The painted shoulder of a robot arm has two upright ears, and tools laid down during service would chip the paint on their sloping top edges. Each edge needs a guard that can be replaced. The edge is flat, 6 mm wide and 70 mm long, with two M3 threads 42 mm apart on its middle line. On the inner side the moving arm's cover passes 5 mm from that line, so the guard must stay short of it. It carries no working load and is wiped clean indoors. Two per arm make 400 a year.

Since it will be scratched, the guard should need no coating. I take stainless steel 304, 1.5 mm thick, laser cut and tumbled, and leave it bare.

A width of 8 mm covers the 6 mm edge with 1 mm to spare on both sides, so a tool meets steel before paint. It reaches 4 mm inward from the screw line and leaves 1 mm to the passing arm. At 54 mm long it extends 6 mm beyond each screw and stays within the edge.

Two 3.4 mm holes take M3 button screws; 2.3 mm of metal is left beside each hole. The corners are rounded to 2 mm so that they don't catch a sleeve. The strip is the same from either end and either face, so one part serves both ears.

The part in build123d (millimetres):

```python
"""Ear strip."""

import math
from collections import namedtuple
from build123d import *

lead_in = 0.5
Thread = namedtuple("Thread", "pitch drill clear sink")
METRIC = {3: Thread(0.5, 2.5, 3.4, 6), 4: Thread(0.7, 3.3, 4.5, 8), 5: Thread(0.8, 4.2, 5.5, 9.5), 6: Thread(1, 5, 6.6, 11),
          8: Thread(1.25, 6.8, 9, 14), 10: Thread(1.5, 8.5, 12, 21), 12: Thread(1.75, 10.2, 13.5, 20), 14: Thread(2, 12, 15.5, 24)}
strip_size = (54, 8)
strip_pitch = 42
deck_thick = 1.5
Land = namedtuple("Land", "name way face high fit", defaults=[False])  # fit: its walls get a finish pass


def corners(pitch, centre=(0, 0)):
    return [(centre[0] + i * pitch[0] / 2, centre[1] + j * pitch[1] / 2) for i, j in ((1, 1), (-1, 1), (-1, -1), (1, -1))]


def box_of(size, r, centre=(0, 0)):
    """The corner circles of a rounded rectangle."""
    return [(*spot, r) for spot in corners((size[0] - 2 * r, size[1] - 2 * r), centre)]


def outline(circles, inset=0):
    """The face inside a band that runs anticlockwise round circles (x, y, r); a negative r bends it inward."""
    rounds = [(Vector(x, y), r - inset) for x, y, r in circles]
    if len(rounds) == 1:
        return Face(Wire.make_circle(rounds[0][1], Plane(rounds[0][0])))
    leave = [math.atan2((b - a).Y, (b - a).X) - math.acos((ra - rb) / (b - a).length) for (a, ra), (b, rb) in zip(rounds, rounds[1:] + rounds[:1])]
    arcs = []
    for (centre, r), start, end in zip(rounds, leave[-1:] + leave[:-1], leave):
        turn = (end - start) % math.tau if r > 0 else -((start - end) % math.tau)
        arcs.append([centre + Vector(math.cos(start + turn * t), math.sin(start + turn * t)) * r for t in (0, 0.5, 1)])
    return Face(Wire([edge for arc, after in zip(arcs, arcs[1:] + arcs[:1]) for edge in (Edge.make_three_point_arc(*arc), Edge.make_line(arc[2], after[0]))]))


def panel(size, r, centre=(0, 0)):
    return outline(box_of(size, r, centre))


def chamfered(profile):
    """The corners (r, z) of a half section; a third number chamfers that corner."""
    points = []
    for before, corner, after in zip(profile[-1:] + profile[:-1], profile, profile[1:] + profile[:1]):
        here = Vector(corner[:2])
        points += [here + (Vector(other[:2]) - here).normalized() * corner[2] for other in (before, after)] if len(corner) > 2 else [here]
    return [(p.X, p.Y) for p in points]


def half_section(profile):
    return Plane.XZ * Face(Wire.make_polygon(chamfered(profile)))


def thread_of(holes):
    return METRIC[holes.d]._replace(pitch=holes.fine, drill=holes.d - holes.fine) if holes.fine else METRIC[holes.d]


def tap_drill_depth(holes):
    return holes.depth + (3 * thread_of(holes).pitch if holes.kind == "tap" else 0)


def hole_profile(holes):
    r, deep = holes.d / 2, holes.depth
    if holes.kind == "tap":
        core, floor = thread_of(holes).drill / 2, tap_drill_depth(holes)
        return [(0, 0), (0, -floor - core * math.tan(math.radians(20))), (core, -floor), (core, -deep), (r, -deep), (r, 0)]
    if holes.kind == "ream blind":
        return [(0, 0), (0, -deep - 0.6 - r * math.tan(math.radians(20))), (r, -deep - 0.6), (r, 0)]
    if holes.kind == "seat":
        return [(0, 0), (0, -deep), (r, -deep), (r, -lead_in), (r + lead_in, 0)]
    return [(0, 0), (0, -deep), (r, -deep), (r, 0)]


def machine(features):
    """Cuts lands and holes out of the part that is being built."""
    for feature in features:
        if isinstance(feature, Land):
            extrude(feature.face, feature.high, dir=feature.way, mode=Mode.SUBTRACT)
        else:
            cutter = Solid.revolve(half_section(hole_profile(feature)), 360, Axis.Z)
            add([Plane(mouth, z_dir=feature.way).location * cutter for mouth in feature.mouths], mode=Mode.SUBTRACT)


strip_screws = [(side * strip_pitch / 2, 0) for side in (-1, 1)]
face = panel(strip_size, 2)
thick = deck_thick
holes = [(METRIC[3].clear, strip_screws)]
cuts = ()

with BuildPart() as piece:
    with BuildSketch():
        add(face)
        for d, spots in holes:
            with Locations(*spots):
                Circle(d / 2, mode=Mode.SUBTRACT)
    extrude(amount=thick)
    machine(cuts)

result = piece.part
```
